The notcher of an ironworker cuts corners of 70 x 90 mm out of 10 mm plate, in steel up to 450 N/mm². Its moving tool hangs under a swinging slide. Datum: the slide's seat, and the plane of the tool's front cutting edge at the end of the stroke.
- Seat: in steel S355, 66 mm wide, starting 2 mm behind the front plane.
- In the seat: M16 threads 42 and 90 mm behind the front plane; 16 mm dowels 18 and 66 mm behind it, standing out 20 mm.
- Die: knives on three sides, 81 mm apart, the front one 0.5 mm ahead of the front plane. Their tops end 44 mm below the seat.
- Pivot: 973 mm behind the front plane and 39 mm below the seat.
- Force: 250 kN on the front edge and 120 kN on one side, which also pushes the tool sideways.
- 300 a year, reground by the user.

Cutting both edges of a corner at once would take (70 + 90) x 10 x 360 = 576 kN, so the underside is raked. It falls from 54 mm below the seat at the front to 68 mm at the heel, 110 mm back. The heel enters the die first and the side parts gradually. At the end of the stroke the front edge is 10 mm below the knives' tops.

The tool is 80 mm wide, which leaves 0.5 mm to each side knife. Each side is relieved by 0.4 mm toward the top and the front leans back 2 mm, so mainly the edges touch the work.

A corner notch loads one side only. Two ground dowel holes take that thrust, and the two M16 screws hold the tool up and keep it from tipping. Their heads sit in counterbores, clear of the plate. The dowel holes are 23 mm deep: at 20 mm, just what the dowels stand out, a dowel 0.5 mm too long would keep the tool off its seat.

On the seat the mean pressure is 370,000 / 6,240 mm² = 59 N/mm², but the load stands at one front corner: 250 kN in the front plane, 5 mm off the middle, and 120 kN about 22 mm behind it, 40 mm off the middle. So the screws must be of class 12.9 and drawn up to 130 kN each. All forces together are then 630 kN. They act (120 x 22 + 130 x 42 + 130 x 90) / 630 = 31 mm behind the front plane and (250 x 5 + 120 x 40) / 630 = 10 mm off the middle. The part of the seat centred there is 58 x 46 mm, or 2,230 mm² without its holes, and bears 630,000 / 2,230 = 283 N/mm². The slide yields at 325 N/mm², so it holds, but only with tight screws.

I chose D2 for wear. The tool is milled soft and hardened, then its seat, underside, front, side relief and dowel holes are ground.

The model, in OpenSCAD:

```openscad
// Notch tool. The raked underside enters the die heel first; front and sides are relieved.

$fn = 96;

eps = 0.01;

M16_CLEAR = 17.5;  // clearance hole
M16_SUNK = 26;     // counterbore for the head
SEAT_R = 0.5;
DRILL_POINT = 0.18;
EDGE_RELIEF = 0.4;
NOTCH_W = 80;
NOTCH_L = 110;
NOTCH_TOOL_Z = [788, 802, 856];  // heel, toe and seat at the end of the stroke
NOTCH_TOOL_BOLTS = [-90, -42];
NOTCH_TOOL_GRIP = 35;
NOTCH_DOWELS = [-66, -18];
NOTCH_DOWEL_DEEP = 23;  // the dowels stand out 20, and must not reach the end
NOTCH_DOWEL_SLIP = 16.04;

heel = NOTCH_TOOL_Z[0] - NOTCH_TOOL_Z[2];
toe = NOTCH_TOOL_Z[1] - NOTCH_TOOL_Z[2];
half = NOTCH_W / 2;

NOTCH_TOOL_OUTLINE = [[-NOTCH_L, heel], [0, toe], [-2, 0], [-NOTCH_L, 0]];

// Extrudes an outline in y and z.
module along_x(corners, x0, x1)
    translate([x0, 0, 0])
        rotate([90, 0, 90])
            linear_extrude(x1 - x0)
                polygon(corners);

// Extrudes an outline in x and z.
module along_y(corners, y0, y1)
    translate([0, y1, 0])
        rotate([90, 0, 0])
            linear_extrude(y1 - y0)
                polygon(corners);

// A blind hole of a hardened piece, down from z = 0, which ends in the drill's cone.
module pointed(diameter, depth)
    rotate_extrude()
        polygon([
            [0, -depth - DRILL_POINT * diameter],
            [diameter / 2, -depth],
            [diameter / 2, eps],
            [0, eps]
        ]);

// Counterbored hole of a hardened piece, up from z = 0, whose seat has a round corner.
module hard_clear(diameter, head, depth, sunk) {
    cylinder(d = diameter, h = depth + eps);
    rotate_extrude()
        polygon(concat(
            [[0, 0], [head / 2, 0]],
            [for (a = [0 : 7.5 : 90])
                [head / 2 - SEAT_R + SEAT_R * cos(a), sunk - SEAT_R + SEAT_R * sin(a)]],
            [[0, sunk]]
        ));
}

difference() {
    intersection() {
        along_y(NOTCH_TOOL_OUTLINE, -half - 1, half + 1);
        // sides relieved towards the seat
        along_x([
            [-half, heel],
            [half, heel],
            [half - EDGE_RELIEF, 0],
            [-half + EDGE_RELIEF, 0]
        ], -NOTCH_L - 1, 1);
    }
    for (x = NOTCH_TOOL_BOLTS)
        translate([x, 0, heel])
            hard_clear(M16_CLEAR, M16_SUNK, -heel, sunk = -heel - NOTCH_TOOL_GRIP);
    for (x = NOTCH_DOWELS)
        translate([x, 0, 0])
            pointed(NOTCH_DOWEL_SLIP, NOTCH_DOWEL_DEEP);
}
```
